Petrol for the target aircraft goes in from above, through a neck that links the outer skin to the tank's hose.

All heights are from the top of a 6 mm plywood shelf inside the fuselage. The shelf has a 30.3 mm hole and carries the neck. The hose has a 30 mm bore; its upper end is 47 mm below the datum, and it needs about 25 mm of grip for a worm clip. The skin's outside is about 23 mm above, with a 30.4 mm hole that is sealed round the neck. The cap screws in with an M24 × 1.5 thread and needs 12 mm of depth. It seals on a flat washer, 24 × 30 mm, whose seat is 35 mm above the datum.

The neck is put in from above after the shelf and hose, and before the skin. Petrol, salt water, and a gloved hand turning the cap. 60 a year.

Hose, shelf and skin all suit a 30 mm outside, so the neck is one straight tube with a collar. It runs from 72 mm below the shelf's top to 35 mm above it: 107 mm, with 25 mm inside the hose.

A collar of 40 × 3 mm rests on the shelf. It stops the neck from sinking when the cap is pressed down, and gives the glue a flat ring to hold against turning. Everything below it passes the hole from above.

I turn it from thick 6061-T6 tube, which petrol does not attack, and anodise it against salt. The bore is 22.5 mm, close to the thread's core, so one size serves the flow and the tapping. The thread is 14 mm deep, 2 mm more than the cap needs. It leaves 3 mm of wall, which, less a 0.5 mm chamfer, is also the washer's seat.

The model, in build123d:

```python
"""Filler neck, standing on its foot: z = 0 is 72 mm below the shelf's top.

SHELF_Z (the shelf's underside), FILLER_TOP and FILLER_FOOT are heights in the fuselage, where the shelf's top is at 110.
"""

from build123d import *

ON_Z = (Align.CENTER, Align.CENTER, Align.MIN)
PLY = 6
SHELF_Z = 104
FILLER_D = 30
FILLER_TOP = 145
FILLER_THREAD = 24
FILLER_THREAD_L = 14
FILLER_FOOT, FILLER_FLANGE, FILLER_BORE = 38, (40, 3), 22.5

flange, top = SHELF_Z + PLY - FILLER_FOOT, FILLER_TOP - FILLER_FOOT
with BuildPart() as neck:
    Cylinder(FILLER_D / 2, top, align=ON_Z)
    chamfer(neck.edges().filter_by(GeomType.CIRCLE), 0.5)
    with Locations((0, 0, flange)):
        Cylinder(FILLER_FLANGE[0] / 2, FILLER_FLANGE[1], align=ON_Z)
    with Locations((0, 0, top)):
        CounterBoreHole(FILLER_BORE / 2, FILLER_THREAD / 2, FILLER_THREAD_L)

result = neck.part
```
